Inside a toy drone the soft pouch cell needs a fixed place under the circuit board. Datum: inside of the closed battery door z 0, aircraft's middle x/y 0/0, y rearward; mm.
- Cells: up to 44×26×10, centred at y 10.2, entering from below. A 5 thick foam pad above them pushes up with 4 N, or several times that for the thickest.
- Board underside at z 15, on four 3.6 posts ending at z 13.8, at ±19/-21.5 and ±19/10.5, with 1.7 screws from above.
- Door pegs, 2.6 thick, at y -20.7, z 5, x 14.6 to 15.9, lie in seats open at the top. This part closes them.
- The door's side ribs, x 13.1 to 14.2, top at z 2 from y 22 to 30. The door must not be pushed inward.
- Mated plugs, 6.2×3.4×10.5, and their leads lie ahead of the cell.
- The battery box's inner walls stand at x ±16 and y -28.5. The door's latch, 14 wide, rises behind the cell from y 33.3, up to z 10.8.
- 100,000 a year.

The cradle shares the board's four screws and needs none of its own. Its ears sit over the posts, 0.8 mm down, and the board clamps them.

It is an ABS moulding: a 1.0 mm roof at z 11.2, with legs and stops hanging from it. They leave 26.4 x 44.1 mm for the cell. Their edges are rounded to 0.35 mm, because a sharp one could cut the pouch's foil.

The roof leaves 3.7 mm above a 7.5 mm cell and 1.2 mm above the thickest, which the foam fills. Four slots lighten it, and the 7 mm bar along the middle backs the pad.

Two fingers reach down to 0.15 mm above the door's pegs. The rear legs end 0.1 mm above the door's ribs and stop it from being pressed in. They hang about 15 mm behind the rear ears, where the slots leave only 13.4 mm of the roof's width. A thumb's 20 N at the latch puts 24 N on the legs. That would put 24 x 11.9 / (13.4 x 1.0² / 6) = about 130 MPa into a flat roof, and ABS yields near 40. So each long edge has a 1.0 mm rib under the roof, at x 14.55 to 15.5 and joined to the legs, from the finger back to y 28.5: 6 mm deep, but only 4 mm over the peg seat. With the strip of roof above it, each rib has a section modulus of 10.4 mm³ and takes 12 x 15.5 / 10.4 = about 18 MPa. The legs still give by about 0.5 mm. Where rib and leg join, the plastic is 2.2 mm thick and may sink, but out of sight. A 26.8 x 11 mm opening gives the plugs and leads room.

The part in CadQuery (millimetres):

```python
"""Battery cradle. The cell lies between its legs and stops. It carries the board, and closes the seats of the door's pegs.

Here the inside of the closed door, the brief's z 0, lies at z 38.5; x and y are the brief's.
"""

import math
import cadquery as cq

WALL = 1.0
PLAY = 0.15  # between moulded pieces
CLEAR_D = 1.9
BOSS_D, COLLAR_D, SPIGOT = 3.6, 5.6, 0.8  # the shell's post enters the ear's collar from below
BAY_L, BAY_W, BAY_REAR = 44.1, 26.4, 32.2  # takes cells up to 44 x 26 x 10
BAY_ROOF = 49.7
BAY_Y = BAY_REAR - BAY_L / 2
BAY_STOP_X, BAY_STOP_BOTTOM = (8.6, 11.6), 40.5  # the four stops at the cell's ends
CRADLE_HALF, CRADLE_FRONT, CRADLE_REAR = 15.7, -27, 33.6
CRADLE_LEGS, CRADLE_LEG_W = [(-4, 43.3), (26, 40.6)], 5  # y and lower end; the rear ones stop the door
CRADLE_RIBS, CRADLE_RIB_REAR = [(-18.7, 45.7), (-17.2, 43.7)], 28.5  # front and lower end: they stiffen the roof against the door's push, and are shallower over the peg seats
CRADLE_SLOT_PITCH, CRADLE_SLOT = (16, 24.5), (9, 16.5)
POCKET_Y, POCKET = -19.7, (26.8, 11)  # before the cell, for the plugs and the slack of their leads
HINGE_Y = -20.7
HINGE_Z = 43.5
HINGE_D = 2.6
DOOR_HALF = 14.2
BOARD_Z = 53.5
BOARD_HOLES = [(19, -21.5), (-19, -21.5), (-19, 10.5), (19, 10.5)]
POST_TOP = 52.3


def tan(degrees):
    return math.tan(math.radians(degrees))


def block(x0, x1, y0, y1, z0, z1, draft=1.0):
    """A rib or core that tapers from z0 to z1, where it has these sizes."""
    more = abs(z1 - z0) * tan(draft)
    length, width = abs(x1 - x0), abs(y1 - y0)
    return (
        cq.Workplane("XY", origin=((x0 + x1) / 2, (y0 + y1) / 2, z0))
        .rect(length + 2 * more, width + 2 * more)
        .workplane(offset=z1 - z0)
        .rect(length, width)
        .loft(ruled=True)
    )


def cradle_leg(x0, x1, y0, y1, bottom):
    """A leg or stop under the cradle's roof, rounded where the cell's foil passes it."""
    return block(x0, x1, y0, y1, BAY_ROOF, bottom, 0.6).edges("not >Z").fillet(0.35)


top, ear = BAY_ROOF + WALL, POST_TOP - SPIGOT

cradle = (
    cq.Workplane("XY", origin=(0, (CRADLE_FRONT + CRADLE_REAR) / 2, BAY_ROOF))
    .box(2 * CRADLE_HALF, CRADLE_REAR - CRADLE_FRONT, WALL, centered=(True, True, False))
    .edges("|Z and <Y")
    .fillet(0.5)
    .edges("|Z and >Y")
    .fillet(2)
)
slots = (
    cq.Workplane("XY", origin=(0, BAY_Y, BAY_ROOF))
    .rarray(*CRADLE_SLOT_PITCH, 2, 2)
    .rect(*CRADLE_SLOT)
    .extrude(WALL)
    .edges("|Z")
    .fillet(1.5)
)
pocket = (
    cq.Workplane("XY", origin=(0, POCKET_Y, BAY_ROOF))
    .rect(*POCKET)
    .extrude(WALL)
    .edges("|Z")
    .fillet(1.5)
)
cradle = cradle.cut(slots).cut(pocket)

for side in (1, -1):
    rib_x = side * (DOOR_HALF + 0.35), side * (CRADLE_HALF - 0.2)
    cradle = cradle.union(block(*rib_x, HINGE_Y - 2.4, HINGE_Y + 2.4, BAY_ROOF, HINGE_Z + HINGE_D / 2 + PLAY, 0.6))
    for y, bottom in CRADLE_LEGS:
        cradle = cradle.union(
            cradle_leg(side * (BAY_W / 2 + 0.1), side * (BAY_W / 2 + 1.1), y - CRADLE_LEG_W / 2, y + CRADLE_LEG_W / 2, bottom)
        )
    for end in (1, -1):
        cradle = cradle.union(
            cradle_leg(
                *(side * x for x in BAY_STOP_X),
                BAY_Y + end * (BAY_L / 2 + 0.1),
                BAY_Y + end * (BAY_L / 2 + 1.1),
                BAY_STOP_BOTTOM,
            )
        )
    for front, bottom in CRADLE_RIBS:
        cradle = cradle.union(block(*rib_x, front, CRADLE_RIB_REAR, BAY_ROOF, bottom, 0.6))
    # Fill the narrow gap between legs and ribs
    for y, _ in CRADLE_LEGS:
        cradle = cradle.union(
            block(
                side * (BAY_W / 2 + 0.6),
                side * (DOOR_HALF + 0.8),
                y - CRADLE_LEG_W / 2 + 0.2,
                y + CRADLE_LEG_W / 2 - 0.2,
                BAY_ROOF,
                CRADLE_RIBS[-1][1] + 0.3,
                0.6,
            )
        )

for x, y in BOARD_HOLES:
    wall = math.copysign(CRADLE_HALF, x)
    inner = wall - math.copysign(0.7, x)
    arm = cq.Workplane("XY", origin=((inner + x) / 2, y, ear)).box(
        abs(x - inner), 3, BOARD_Z - ear, centered=(True, True, False)
    )
    collar = cq.Workplane("XY", origin=(x, y, ear)).circle(COLLAR_D / 2).extrude(BOARD_Z - ear)
    spigot_r = (BOSS_D + PLAY) / 2
    socket = cq.Workplane(
        obj=cq.Solid.makeCone(spigot_r + SPIGOT * tan(3), spigot_r, SPIGOT, cq.Vector(x, y, ear))
    )
    clearance = cq.Workplane("XY", origin=(x, y, ear)).circle(CLEAR_D / 2).extrude(BOARD_Z - ear)
    cradle = (
        cradle.union(block(wall - math.copysign(1.3, x), wall - math.copysign(0.1, x), y - 1.8, y + 1.8, top, BOARD_Z))
        .union(arm)
        .union(collar)
        .cut(socket)
        .cut(clearance)
    )

result = cradle
```
